- Keeps the tail's control horn and stabiliser off the ground when a survey drone rocks back.
- Datum: y aft from the nose, z up; everything lies in the middle plane.
- The tail cone's underside is at z = 84 at y = 1112, and z = 87 at y = 1150. It has two upright 2.2 mm sockets at those places, closed at z = 94.
- The aircraft rocks about its rear belly pad, at y = 594, z = −10.
- To protect: the horn, lowest at z = 83.4, y = 1176, and the neutral stabiliser's trailing edge, near z = 97, y = 1271. Both need at least 6 mm of clearance.
- Load: knocks of about 20 N upward.
- Grass and damp; it should add almost no drag or mass.
- Yearly need: 120.

The heel has to meet the ground before the horn does. With its lowest point near z = 70, the ground line from the belly pad passes about 8.7 mm under both horn and trailing edge.

A 2 mm stainless wire does this with little drag and no rust. A moulded fin would need a tool and more frontal area. Both ends go up into the sockets, where 0.1 mm all round is left for glue. Two legs 38 mm apart stop the wire from turning, which a single leg could not.

The front leg turns at z = 78 into a run that slopes down to the heel, so grass slides under it. The heel lies at the rear leg, which takes an upward knock nearly along its length. Both bends have a 5 mm radius and lie in one plane, so a simple wire bender makes the piece in one go.

The model, in FreeCAD:

```python
"""Tail skid. A wire heel in the tail cone. With it on the ground, the horn and the stabiliser, which is neutral in hover, are about 8.7 clear."""

import math

import FreeCAD as App
import Part
from FreeCAD import Vector

TAIL_SKID, TAIL_SKID_Z, SKID_WIRE, SKID_BEND = (1112, 1150), (94, 78, 70), 2, 5  # y of its legs; z of their ends, the knee and the heel


def tail_skid_corners():
    """The wire's corners, from the front socket to the rear one."""
    (front, rear), (top, knee, heel) = TAIL_SKID, TAIL_SKID_Z
    return [Vector(0, y, z) for y, z in ((front, top), (front, knee), (rear, heel), (rear, top))]


def bend(before, corner, after, radius):
    """The start, middle and end of the arc that rounds a corner."""
    u = (before - corner).normalize()
    v = (after - corner).normalize()
    half = u.getAngle(v) / 2
    setback = radius / math.tan(half)
    middle = corner + (u + v).normalize() * (radius / math.sin(half) - radius)
    return corner + u * setback, middle, corner + v * setback


corners = tail_skid_corners()
knee = bend(*corners[0:3], SKID_BEND)
heel = bend(*corners[1:4], SKID_BEND)
path = Part.Wire([
    Part.LineSegment(corners[0], knee[0]).toShape(),
    Part.Arc(*knee).toShape(),
    Part.LineSegment(knee[2], heel[0]).toShape(),
    Part.Arc(*heel).toShape(),
    Part.LineSegment(heel[2], corners[3]).toShape(),
])
profile = Part.Wire([Part.makeCircle(SKID_WIRE / 2, corners[0], Vector(0, 0, 1))])

result = path.makePipeShell([profile], True, False)
Part.show(result)
```
